- Carries a box of hand controls on the outside of a steel cabinet door. 20 a year.
- Datum: the middle of the closed box's underside, 5 mm below the control box's rim; x to the right, y toward the door, z up.
- Door: outer face at y 46. M5 screws come through it from inside at x ±93, z −18.
- Control box: 242 wide, 76 deep, open below, lowered in from above. It has M4 threads in both ends at y ±18, z 18. Its right end is notched round the gland's nut, 21 wide at y 0, from the rim up to z 27.5.
- An earthing socket for wrist straps hangs underneath: two M4 threads at x 69 and 113, y −16. Its wire leaves its top at x 91.
- One cable leaves to the right through an M12 gland at z 17.
- Load: a hand pushing down with 150 N at the box's middle.

The bracket is the box's floor, its two ends' support and its link to the door, all folded from one sheet of 2 mm DC01. Two ears 28 mm high stand 243 mm apart inside and take the box's screws. The box is 242 mm wide, and the powder coat on the four faces that meet takes about 0.3 mm more, so between ears 242 mm apart it would be 0.3 mm too wide to drop in. At 243 mm it has about 0.7 mm of play, which the screws draw shut.

At the rear the floor runs on to the door and folds down into a flange 227 mm wide. A push of 150 N acts 46 mm from the door and bends that fold by 6.9 N m: on 227 x 2 mm this is 46 N/mm². The flange reaches z −28, 10 mm below the screws, and bears on the door there. So each M5 screw is pulled with about 345 N.

Clinch nuts in the flange let one person tighten the screws from inside the door. A 6 mm hole over the earthing socket leads its wire up into the box, so that it leaves with the other cores through the gland. The sheet is laser cut, folded and powder coated.

The part in CadQuery (millimetres):

```python
"""Button box bracket."""

import cadquery as cq

SIDES = (-1, 1)
CLEAR = {3: 3.4, 4: 4.5, 5: 5.5, 6: 6.6, 8: 9, 10: 11, 12: 13.5}
CLINCH = {4: (5.4, 7.9), 5: (6.4, 8.7)}  # self-clinching nuts: shank, body
BOX_SIZE, BOX_OFF = (247, 76, 63), 8  # closed box: sizes (the width is over this bracket's ears, which stand 1 wider inside than the control box, for its coat and play), distance from the door
BOX_SCREWS = [(side * 93, -18) for side in SIDES]
BOX_CABLE_UP = 17
BOX_T = 2
BOND_X = 91
BOND_Y, BOND_WAY = -16, 6  # the bonding point's earth lead rises into the box through a hole

(w, depth, _), t = BOX_SIZE, BOX_T
door = depth / 2 + BOX_OFF

ears = (
    cq.Workplane("XY")
    .box(w, depth, 28, centered=(True, True, False))
    .edges("|Y and <Z")
    .fillet(2 * t)
    .cut(
        cq.Workplane("XY", origin=(0, 0, t))
        .box(w - 2 * t, depth, 28, centered=(True, True, False))
        .edges("|Y and <Z")
        .fillet(t)
    )
)

flange = (
    cq.Workplane("XY", origin=(0, 0, -28))
    .box(w - 20, door, 28 + t, centered=(True, False, False))
    .edges("|X and >Y and >Z")
    .fillet(2 * t)
    .cut(
        cq.Workplane("XY", origin=(0, 0, -28))
        .box(w - 20, door - t, 28, centered=(True, False, False))
        .edges("|X and >Y and >Z")
        .fillet(t)
    )
)

ear_holes = (
    cq.Workplane("YZ")
    .pushPoints([(side * 18, 18) for side in SIDES])
    .circle((CLEAR[4] + 0.5) / 2)
    .extrude(w / 2, both=True)
)
door_holes = (
    cq.Workplane("XZ", origin=(0, door, 0))
    .pushPoints(BOX_SCREWS)
    .circle(CLINCH[5][0] / 2)
    .extrude(t)
)
bond_screws = (
    cq.Workplane("XY")
    .pushPoints([(BOND_X + side * 22, BOND_Y) for side in SIDES])
    .circle(CLEAR[4] / 2)
    .extrude(t)
)
bond_way = cq.Workplane("XY").center(BOND_X, BOND_Y).circle(BOND_WAY / 2).extrude(t)
cable_hole = cq.Workplane("YZ").center(0, BOX_CABLE_UP).circle(12.5 / 2).extrude(w / 2)

result = (
    ears.union(flange)
    .cut(ear_holes)
    .cut(door_holes)
    .cut(bond_screws)
    .cut(bond_way)
    .cut(cable_hole)
)
```
